A small quadcopter's cover and battery tray meet at the nose. This cap slides over both, clamps them together on the frame plate between them, and must come off by hand. Datum: the cap's mouth at y = 0, outward +y; z = 0 is the plate's top.

- Cover and tray end at y = -0.2, which leaves a 0.2 mm seam before the cap's mouth; only their tongues, tab and prongs reach further.
- Cover: 11.5 mm wide and 6.8 high at the mouth. Its tongue is 8.6 mm wide, top at z = 4.2, with 0.7 mm corners at 45 degrees, and reaches y = 1.45. From it a tab 3.4 mm wide, z = 0.6 to 2.1, runs on to y = 3.1.
- Tray: a tongue of the same width and reach, underside z = -3.8, with 0.5 mm corners.
- Two spring prongs stand on the tray, z = -2.2 to 0.3, outer flanks at x = ±2.15. Their barbs reach x = ±2.75 between y = 2.8 and 3.45 and can be squeezed inward.

Someone may snatch the aircraft up by its cover with 10 N. It noses into concrete now and then. Quantity: 5,000 a year.

Nose-first landings ask for a tough plastic, and the cap is a simple cup, so it is moulded in polycarbonate in a two-plate mould that opens along y.

The hollow is 8.8 mm wide and 1.7 deep, which gives the tongues 0.1 mm of play on each side. Its four corners are cut at 45 degrees by 0.9 mm. They meet the cover's corners just as they touch and the tray's 0.2 mm early, so pushing the cap on centres both and springs them together.

A 4.6 mm wide window lets tab and prongs through. Ramps beside it squeeze the barbs inward until they snap out behind the front face, catching 0.45 mm a side. That face is recessed 1.05 mm in a cap 3.8 mm long, so the barbs end 0.35 mm inside the outline. They need that depth in a crash: a blow on the nose can push the cap 0.2 mm back, onto cover and tray, and the barbs are then still 0.15 mm inside. In a cap 3.5 mm long with a 0.75 mm recess they would stand 0.15 mm proud and meet the concrete. Whether fingernails can pinch them in so deep a recess is to be tested. The wall left around the window is about 1 mm, but where the barbs catch, the ramps thin it to 0.9 mm under the barbs' tips and 0.25 mm at the window's edge. A 0.3 mm chamfer at the mouth leads the tongues in.

CAD program (FreeCAD, mm):

```python
"""Nose cap."""

import FreeCAD as App
import Part
from FreeCAD import Vector

CAP_L, CAP_BOTTOM, CAP_FLOOR, CAP_DEEP, CAP_ROOM_W = 3.8, -5, -3.9, 1.7, 8.8
CAP_PLAY, CAP_ROUND, CAP_LEAD_IN = 0.1, 0.25, 0.3
CAP_VEE = 0.9
NOSE_TONGUE_Z = 4.2
NOSE_CAP = dict(back_w=11.7, front_w=9.9, back_z=6.8, front_z=4.2, corner=1.5, room_top=NOSE_TONGUE_Z + CAP_PLAY)
PANEL_W, PANEL_DEEP, PANEL_Z = 6.9, 1.05, (-4, 3.3)  # so deep that the barbs stay inside when a blow closes the seam
LATCH_WINDOW_W, LATCH_WINDOW_Z = 4.6, (-2.4, 2.3)
TAB_Z = (0.6, 2.1)
RAMP_L = 0.8
RAMP_W = 0.55


def outline(corners):
    """A face through corners (x, y, z)."""
    points = [Vector(*c) for c in corners]
    return Part.Face(Part.makePolygon(points + points[:1]))


def both_sides(half):
    return [*half, *[(-x, *rest) for x, *rest in reversed(half)]]


def rounded_block(width, z_range, y_from, y_to):
    """A block centred on x = 0 whose edges along y are rounded."""
    block = Part.makeBox(width, y_to - y_from, z_range[1] - z_range[0], Vector(-width / 2, y_from, z_range[0]))
    return block.makeFillet(0.3, [e for e in block.Edges if e.BoundBox.YLength > 0.1])


def cap_room(room_top):
    """The hollow for the tongues, and the ramps that lead the barbs into the window."""
    half, edge = CAP_ROOM_W / 2, LATCH_WINDOW_W / 2
    room = outline(both_sides([
        (half - CAP_VEE, 0, CAP_FLOOR),
        (half, 0, CAP_FLOOR + CAP_VEE),
        (half, 0, room_top - CAP_VEE),
        (half - CAP_VEE, 0, room_top),
    ])).extrude(Vector(0, CAP_DEEP, 0))
    room = room.makeFillet(CAP_ROUND, [e for e in room.Edges if e.BoundBox.YMin > CAP_DEEP - 0.01])
    z = LATCH_WINDOW_Z[0]
    ramps = outline(both_sides([(edge + RAMP_W, CAP_DEEP, z), (edge, CAP_DEEP + RAMP_L, z)]))
    ramps = ramps.extrude(Vector(0, 0, TAB_Z[0] - z))
    return room.fuse(ramps).removeSplitter()


def cap(back_w, front_w, back_z, front_z, corner, room_top):
    """A cap that slides over the tongues of canopy and tray; its open back lies on y = 0."""
    part = outline(both_sides([(back_w / 2, 0, CAP_BOTTOM), (front_w / 2, CAP_L, CAP_BOTTOM)]))
    part = part.extrude(Vector(0, 0, back_z - CAP_BOTTOM))
    part = part.makeFillet(corner, [e for e in part.Edges if e.BoundBox.ZLength > 1 and e.CenterOfMass.y > CAP_L / 2])
    side = outline([
        (-back_w, 0, CAP_BOTTOM),
        (-back_w, CAP_L, CAP_BOTTOM + 0.1),
        (-back_w, CAP_L, front_z),
        (-back_w, 0, back_z),
    ]).extrude(Vector(2 * back_w, 0, 0))
    part = part.common(side).removeSplitter()
    top_and_bottom = [f for f in part.Faces if abs(f.normalAt(0, 0).z) > 0.7]
    part = part.makeFillet(0.3, [e for f in top_and_bottom for e in f.Edges if e.CenterOfMass.y > 0.1])

    part = part.cut(cap_room(room_top)).removeSplitter()
    back = min(part.Faces, key=lambda f: f.CenterOfMass.y)
    mouth = [e for w in back.Wires if not w.isSame(back.OuterWire) for e in w.Edges]
    part = part.makeChamfer(CAP_LEAD_IN, mouth)

    panel_y = CAP_L - PANEL_DEEP
    panel = rounded_block(PANEL_W, PANEL_Z, panel_y, CAP_L)
    panel = panel.makeFillet(CAP_ROUND, [e for e in panel.Edges if e.BoundBox.YMax < panel_y + 0.01])
    part = part.cut(panel).removeSplitter()

    window = rounded_block(LATCH_WINDOW_W, LATCH_WINDOW_Z, 0, CAP_L)
    return part.cut(window).removeSplitter()


result = cap(**NOSE_CAP)
Part.show(result)
```
